- Closes the rear of an air cylinder and feeds air in. Datum: centre of its front face, depth rearward.
- Front: a 38.1 mm square block with a 17.85 mm pilot, 2.5 mm long, and a face O-ring 24 mm across.
- A 12 mm spear on the piston enters up to 5.3 mm.
- Four tie rods at X, Y ±14.29 end in #10-32 studs that reach 8.7 mm deep. Their round nuts are 7.5 mm wide and 9.7 mm long, and should not stand out behind.
- A flow control with a G1/8 stud, 5.5 mm engaged, seals on a 13 mm washer on the +Y side.
- Loads: 1.2 MPa air and a 7.8 kN rearward shock, shared by the nuts.
- Overall length is tight.
- One per cylinder, 1,000 a year.

A 12.7 mm slice of 38.1 mm square 6061 bar is enough, and keeps the cylinder short. It is milled.

The port sets the thickness. A G1/8 thread is 9.73 mm wide, so centred in the slice it has 1.5 mm of metal on each side. The parallel thread seals on its washer and does not wedge that wall. It is tapped in the solid, before the chamber is bored into it.

The chamber is 18 mm wide for the pilot and 9 mm deep, which leaves 3.7 mm beyond the spear and a 3.7 mm rear wall, thinned to 1.5 mm where the port runs in. The nuts sink into 7.7 mm seats, 10 mm deep. Each bears on a floor 2.7 mm thick: 1,950 N on 23.8 mm² gives 82 MPa, which the alloy carries.

The model, in CadQuery:

```python
"""Cap. The origin is the centre of its rear face and Z points forward, so the brief's datum lies at z = CAP_L."""

import cadquery as cq

INCH = 25.4
EDGE = 0.3  # broken edge
LEAD = 0.5  # lead-in of bores and spigots
PORT_D, PORT_DRILL_D = 9.73, 8.8  # G1/8
SQUARE, SQUARE_R = 1.5 * INCH, 0.5
CAP_L = 1 / 2 * INCH
CAP_PORT_Z = CAP_L / 2
TIE_PITCH = 1.125 * INCH
PORT_MOUTH_D, PORT_TAP, PORT_DRILL = 10, 13.5, 15.5  # tap and drill run out in the chamber
CHAMBER_D = 18
CHAMBER_DEPTH = 9
NUT_SEAT_D, NUT_SEAT_DEPTH, NUT_HOLE = 7.7, 10, 5.1
CORNERS = [(i * TIE_PITCH / 2, j * TIE_PITCH / 2) for i, j in ((1, 1), (-1, 1), (-1, -1), (1, -1))]


def square_bar(length):
    """The block of a cylinder end."""
    return (
        cq.Workplane("XY")
        .box(SQUARE, SQUARE, length, centered=(True, True, False))
        .edges("|Z")
        .fillet(SQUARE_R)
    )


cap = square_bar(CAP_L)

# chamber
cap = cap.faces(">Z").workplane(origin=(0, 0, 0)).hole(CHAMBER_D, CHAMBER_DEPTH)
cap = cap.faces(">Z").edges(cq.selectors.RadiusNthSelector(-1)).chamfer(LEAD)

# G1/8 port, which opens into the chamber
cap = (
    cap.faces(">Y")
    .workplane(origin=(0, 0, CAP_PORT_Z))
    .cboreHole(PORT_DRILL_D, PORT_D, PORT_TAP, depth=PORT_DRILL)
)
cap = cap.faces(">Y").edges("%CIRCLE").chamfer((PORT_MOUTH_D - PORT_D) / 2)

# tie rod holes with nut seats in the rear face
cap = (
    cap.faces("<Z")
    .workplane(origin=(0, 0, 0))
    .pushPoints(CORNERS)
    .cboreHole(NUT_HOLE, NUT_SEAT_D, NUT_SEAT_DEPTH)
)
cap = cap.faces("<Z").edges(cq.selectors.RadiusNthSelector(-1)).chamfer(EDGE)

result = cap
```
